Three enamelled wires, each 0.23 mm thick, need insulating cover at two places in a small gimbal motor: where they leave the metal body, and over the soldered joint where the three phases meet. One part should serve both.

- Exit: a 2 × 2 mm window in a 1 mm aluminium wall. The wires rise through it at 20°. Epoxy holds the inner end, and the cover should stand about 2 mm proud outside.
- Joint: glued on top of a coil, in a space 1.9 mm high and 6.5 mm long under a metal plate.
- Winding temperature can reach about 100 °C.
- It must slip over the wires by hand.
- 40,000 a year.

Both places want a short, soft, insulating tube, so this is bought PVC sleeving of a 105 °C grade, cut to length. No tool is needed.

The bore is 0.7 mm. Three 0.23 mm wires in a bundle measure 0.5 mm across, so they slip in by hand. The outside is 1.3 mm. Tilted at 20° through the 1 mm wall, the tube takes 1.3 / cos 20° + tan 20° = 1.75 mm of the window's 2 mm. Over the joint it fits under the plate with about 0.6 mm to spare.

The length of 5.5 mm suits both uses. At the exit it leaves 2.2 mm outside the wall and 2.3 mm inside, where the epoxy grips its end. Over the joint it stays within the 6.5 mm space.

The model, in OpenSCAD:

```openscad
// Sleeve.

$fn = 96;

sleeve_d = 1.3;
sleeve_bore = 0.7;
sleeve_l = 5.5;

module annulus(outside, bore) {
    difference() {
        circle(d = outside);
        circle(d = bore);
    }
}

linear_extrude(height = sleeve_l)
    annulus(sleeve_d, sleeve_bore);
```
